Please design the shelf that holds a survey aircraft's second payload, up to 8 kg, tied down with 20 mm straps. At 3 g that is 235 N, spread over the shelf.

It lies on two side rails. Measure from the front pair of M3 tee nuts, on the centre plane, x aft. The nuts are at x 0 and 58, 103 mm to each side. The rails' tops reach from 96 to 110 mm out, where the pod's wall begins. When the hatch is shut, a hoop stands on the rails from x -19 to -15, with its feet 96 mm out. An aerial mast ends at x -80, and a frame begins at x 163.

The shelf goes in from above through the hatch and must come out again with a hex key. We build 100 aircraft a year, with one shelf each.

The load is light but the hatch's hoop is in the way, so the outline comes first. The body is 168 x 184 mm and passes 4 mm inside the hoop's feet. Only two ears, 78 mm long and 214 mm across, reach out over the rails, and they start at x -10, 5 mm behind the hoop. Four 3.2 mm holes take the M3 screws.

It is 4 mm plywood, laser-cut, with nothing to bend or glue. Between screws 206 mm apart, the moment is 235 × 206 / 8 = 6,050 N mm. Over 168 × 4² / 6 = 448 mm³ that gives 13.5 MPa, which birch plywood bears easily along its face grain. Across the grain, three-ply sheet of this thickness breaks at about 11 MPa, so the shelf must be cut with its face grain running from rail to rail.

Four slots of 25 x 4 mm, 80 mm from the middle, pass the 20 mm straps. They lie along the edges, where the bending is small.

CAD program (build123d, mm):

```python
"""Payload shelf. Takes the part of the payload that would be too heavy for the nose.
The front pair of tee nuts is at x = 582 here, and z = 0 lies on the rails' tops."""

from build123d import *

SIDES = (1, -1)  # starboard, port
FRAME_PLY = 4
SHELF, SHELF_EARS = (522, 690, 184), (572, 650, 214)  # its ears lie on the sills
STRAP = (20, 1.2)


def corners(length, width, x=0, y=0):
    return [(x + i * length / 2, y + j * width / 2) for i in (-1, 1) for j in (1, -1)]


SHELF_SCREWS = [(x, side * 103) for side in SIDES for x in (582, 640)]


def board_outline(board, screws):
    with BuildSketch() as outline:
        with Locations(((board[0] + board[1]) / 2, 0)):
            RectangleRounded(board[1] - board[0], board[2], 6)
        with Locations(screws):
            Circle(1.6, mode=Mode.SUBTRACT)
    return outline.sketch


middle = (SHELF[0] + SHELF[1]) / 2
with BuildPart() as shelf:
    with BuildSketch():
        add(board_outline(SHELF_EARS, SHELF_SCREWS))
        with Locations((middle, 0)):
            RectangleRounded(SHELF[1] - SHELF[0], SHELF[2], 6)
        with Locations(corners(90, 160, middle)):
            SlotOverall(STRAP[0] + 5, 4, mode=Mode.SUBTRACT)  # for straps
    extrude(amount=FRAME_PLY)

result = shelf.part
```
